- Body of the lever that works a jack's hand pump. The datum is the plunger's bolt; "behind" is away from the user.
- Two M6 pivot bolts, at 0 and 26 mm behind, clamp sleeves 17 mm long.
- Between its sides go the plunger's 16 mm head and, at the rear bolt, a pair of links 16.5 mm wide overall. Both come from below.
- Handle axis: 18 mm above the bolts. The handle is a 20 mm bar, its last 45 mm turned to 16 mm, stopping about 24 mm behind the datum.
- A mouth tube, 26.9 mm outside and 20.5 mm inside, joins 25 mm in front of the datum. A stop plate 16.8 mm wide joins between the sides at the rear.
- Load: 5.5 kN on the front bolt in use. A user forcing the handle against its stops puts 9.2 kN on the front bolt at the lower stop, and 12 kN on the rear bolt at the upper one.
- 2,400 a year, two per jack.

The plunger's head and the links enter from below, so a U bent over the handle suits the job better than a closed tube. At 2,400 a year a press tool is worthwhile. I press a laser-cut blank of 3 mm S355, then trim it and pierce the holes from the sides, so that forming cannot shift them.

The front matches the mouth tube at 26.9 mm wide. Between 19 and 6 mm ahead of the datum it narrows to 23 mm, leaving 17 mm inside for the sleeves and links. The crown there still clears the handle's 16 mm tip.

The bolt holes are 6.2 mm. At the upper stop each cheek takes 6 kN on 6 x 3 mm, or 333 MPa, just below the yield of 355 MPa. Thinner sheet of 2 mm would reach 500 MPa. The cheeks reach 8 to 11 mm below the bolts, which leaves over 5 mm of metal under each hole. The saddle ends 34 mm behind the datum, with room to weld in the stop plate.

CAD program (FreeCAD, mm):

```python
"""Socket saddle. The origin is the plunger's bolt."""

from math import cos, pi
import FreeCAD as App
import Part
from FreeCAD import Vector

LEVER = 26
BOLT_HOLE = 6.2
SOCKET_D = 26.9
SOCKET_T = 3
SOCKET_W = 23
SOCKET_AXIS = 18
MOUTH_Y, FLARE_FROM, FLARE_TO, TAIL_Y = -39, -19, -6, 34
SEAM_Y = -25  # the socket is not rolled in one piece: a tube is welded to a pressed saddle
SKIRT_FRONT, SKIRT_BACK = 8, 11  # the cheeks reach this far below the bolts


def saddle_form(inset, front, back, depth):
    """A solid U, inset from the saddle's outer skin: as wide as the tube in front, and narrowing to the cheeks."""
    sections = []
    for k in range(5):
        r = (SOCKET_D + SOCKET_W + (SOCKET_D - SOCKET_W) * cos(pi * k / 4)) / 4 - inset
        y = FLARE_FROM + (FLARE_TO - FLARE_FROM) * k / 4
        right = Vector(r, y, SOCKET_AXIS)
        left = Vector(-r, y, SOCKET_AXIS)
        arc = Part.Arc(right, Vector(0, y, SOCKET_AXIS + r), left).toShape()
        lines = Part.makePolygon([
            left, Vector(-r, y, SOCKET_AXIS - depth), Vector(r, y, SOCKET_AXIS - depth), right,
        ])
        sections.append(Part.Wire([arc] + lines.Edges))
    form = Part.makeLoft(sections, True, False, False, 8)
    front_end = min(form.Faces, key=lambda f: f.CenterOfMass.y)
    back_end = max(form.Faces, key=lambda f: f.CenterOfMass.y)
    return (
        form
        .fuse(front_end.extrude(Vector(0, front - FLARE_FROM, 0)))
        .fuse(back_end.extrude(Vector(0, back - FLARE_TO, 0)))
    )


top = SOCKET_AXIS + SOCKET_D
outline = [
    (SEAM_Y, top), (SEAM_Y, SOCKET_AXIS - SOCKET_D / 3), (FLARE_TO, -SKIRT_FRONT), (TAIL_Y, -SKIRT_BACK),
    (TAIL_Y, top), (SEAM_Y, top),
]
side = Part.Face(Part.makePolygon([Vector(-SOCKET_D, y, z) for y, z in outline]))
side = side.extrude(Vector(2 * SOCKET_D, 0, 0))
side = side.makeFillet(6, [
    e for e in side.Edges
    if abs(e.CenterOfMass.x) < 1 and e.CenterOfMass.z < 0
])
bolt_holes = [
    Part.makeCylinder(BOLT_HOLE / 2, 2 * SOCKET_D, Vector(-SOCKET_D, y, 0), Vector(1, 0, 0))
    for y in (0, LEVER)
]

saddle = (
    saddle_form(0, MOUTH_Y, TAIL_Y + 1, top)
    .cut(saddle_form(SOCKET_T, MOUTH_Y, TAIL_Y + 1, top))
    .common(side.cut(bolt_holes))
)

result = saddle
Part.show(result)
```
